A job nest, 160 long and 10 high, is pressed to the rear on a machine table by a sprung jaw with 16 N. Your part is the stop it is pressed against. 400 are needed yearly.

Datum: the table's top, midway between two M4 threads at x = ±30; y to the rear. The table is 8 thick there and ends at y = 15. Nests differ a little, so the stop's face must be settable anywhere from y = -16 to y = -7, then locked with a hex key. In use it must not stand over the table's rear edge. The dispensing needle's holder can come down to 15 above the table, and must clear the stop with its screws. Cap heads are 7 across and 4 high. Glue will get on it.

Adjustment by 9 mm with two fixed threads calls for slots across the bar. Each is 4.5 wide and 16 long, which lets an M4 screw shift 6 either way. The bar is 22 wide, so 3 of metal remains at each end of a slot, and with its face at y = -7 it ends level with the table.

At 7 high it meets most of the nest's edge. With the 4 mm screw heads it stands 11 above the table and stays 4 below the needle's holder. An M4 x 12 screw then has 5 of thread in the table. The bar is 100 long, enough to keep the nest square. The 16 N is far below what two clamped M4 screws hold by friction.

It is milled from 6061-T6, slots included, with 0.5 chamfers on the upright edges. Black anodising lets dried glue be scraped off.

The model, in build123d:

```python
"""Rear bar. Origin: the middle of its underside, which lies between y = -5 and y = 4 from the brief's datum, as the stop is set."""

from build123d import *

BAR_L = 100
REAR_BAR_W = 22
REAR_BAR_H = 7
BAR_SCREWS = 30
CLEAR = {3: 3.4, 4: 4.5, 5: 5.5, 8: 9}  # ISO 273, medium


def on(point, way=(0, 0, 1), x=None):
    """The place at a point whose z points the given way."""
    return Location(Plane(origin=point, z_dir=way, x_dir=x))


UP = (0, 0, 1)
BACK = (0, 1, 0)
LOW = (Align.CENTER, Align.CENTER, Align.MIN)
CUT = Mode.SUBTRACT


def about(size):
    return -size / 2, size / 2


def pocket(place, long, wide, r, depth):
    """A pocket or window with round corners, sunk from the place; a slot if r is half its width."""
    with BuildSketch(Plane(place)) as outline:
        SlotOverall(long, wide) if r == wide / 2 else RectangleRounded(long, wide, r)
    extrude(outline.sketch, amount=-depth, mode=CUT)


long = BAR_L
wide = REAR_BAR_W
high = REAR_BAR_H
screws = BAR_SCREWS
slot = 16

with BuildPart() as part:
    Box(long, wide, high, align=LOW)
    chamfer(part.edges().filter_by(Axis.Z), 0.5)
    for x in about(2 * screws):
        pocket(on((x, 0, high), UP, BACK), slot, CLEAR[4], CLEAR[4] / 2, high)

result = part.part
```
